This is the frame of a pump module's removable front cover. Users pull it off by hand, without tools and with less than 60 N, to reach the fittings behind.

Take the joint with the two side covers as y 0, forward positive, and the cover's mid-height as z 0. The side covers are 345 mm apart over their outsides. Base and top cover leave 169.2 mm of height.

Each side cover has two catches at z ±32: openings in a 2.5 mm front wall, 6.6 mm high at their outer edge, which lies 164 mm from the centreline. The space behind the wall is free for 8 mm.

A bonded window 90 mm high and 2.5 mm thick crosses the whole front at mid-height and wraps round both ends. Its face is flush with the frame, 15 mm ahead of the joint.

Indoor use, wiped clean. We need 2,000 a year.

Snaps give tool-free removal, and moulding them with the frame avoids loose pieces. PC-ABS is tough enough to bend repeatedly. The frame is a 2.5 mm shell, 345 × 169 mm and 15 deep.

The window's band cuts right through the shell, so a 2 mm ledge behind it joins the upper and lower halves and gives the adhesive a seat. The band is 90.6 mm high, which leaves 0.3 mm at each edge.

Four arms stand on the ends of the ledge. Each barb overlaps its catch by 0.7 mm and leaves on a 45 degree slope. With rigid roots the four need about 50 N at a friction of 0.2, but about 95 N at 0.5, which dry PC-ABS on PC-ABS can reach. The ledge yields a little and lowers this, but not surely below 60 N. Before the mould is made, the slope must become 30 degrees to the pull, which needs less than 50 N even at 0.5; the real pull must still be tested. The tips narrow to find their openings. A small window in front of each barb lets the mould form its back without a slide, and the pane covers it.

The model, in CadQuery:

```python
"""Front frame. The joint with the side covers lies at y 422 here, and the cover's mid-height at z 101.6."""

import cadquery as cq

OUT, FACE, FRONT = 172.5, 422, 437  # outside of the side covers, their front end, face of the front covers
WALL = 2.5
DRAFT = 1
SHUT_OFF = 4
SIDE_Z = (17.1, 186.1)
MID = sum(SIDE_Z) / 2
BAND = 90
LEDGE_X = 168.5
SNAPS, SNAP_X, BARB = (MID - 32, MID + 32), 164, 0.7


def front_form(z, start, inset=0):
    outline = (
        cq.Sketch()
        .rect(z[1] - z[0] - 2 * inset, 2 * OUT - 2 * inset)
        .vertices()
        .fillet(1 if inset else 2)
    )
    return (
        cq.Workplane("ZX", origin=(0, start, sum(z) / 2))
        .placeSketch(outline)
        .extrude(FRONT - start - inset, taper=DRAFT)
        .faces(">Y")
        .edges()
        .fillet(0.6 if inset else 1.5)
    )


def snap_forms(outline):
    """An outline (x, y) at each snap, narrowing toward its tip to find its catch."""
    forms = (
        cq.Workplane("XY", origin=(0, 0, SIDE_Z[0]))
        .polyline([(SNAP_X + x, FACE + y) for x, y in outline])
        .close()
        .extrude(SIDE_Z[1] - SIDE_Z[0])
        .mirror("YZ", union=True)
    )
    tips = cq.Workplane("YZ")
    for z in SNAPS:
        tip = [(13, -4), (13, 4), (-4.2, 2.9), (-7, 1.2), (-7, -1.2), (-4.2, -2.9)]
        tips = tips.polyline([(FACE + y, z + dz) for y, dz in tip]).close()
    return forms.intersect(tips.extrude(OUT, both=True))


SNAP_ARM = [(-2.4, 10.5), (-1.7, -7), (-0.5, -7), (BARB, -4.2), (BARB, -3.3), (-0.2, -2.4), (-0.4, 10.5)]  # its barb goes in on 23 and out on 45 degrees
BARB_WINDOW = [(-0.4, 13), (-0.4, 10.5), (-0.2, -2.4), (BARB, -3.3), (1.4, -3.3), (2.5, 13)]  # the mould reaches the back of each barb through it


def window_band(play):
    return (
        cq.Workplane("XZ", origin=(0, FRONT, MID))
        .rect(400, BAND + play)
        .extrude(FRONT - FACE, taper=SHUT_OFF)
    )


ledge = (
    cq.Workplane("XZ", origin=(0, FRONT - WALL, MID))
    .rect(2 * LEDGE_X, BAND + 4)
    .rect(2 * 155, BAND - 8)
    .extrude(2)
)

result = (
    front_form(SIDE_Z, FACE)
    .cut(front_form(SIDE_Z, FACE, WALL))
    .cut(window_band(0.6))
    .union(ledge)
    .cut(snap_forms(BARB_WINDOW))
    .union(snap_forms(SNAP_ARM))
)
```
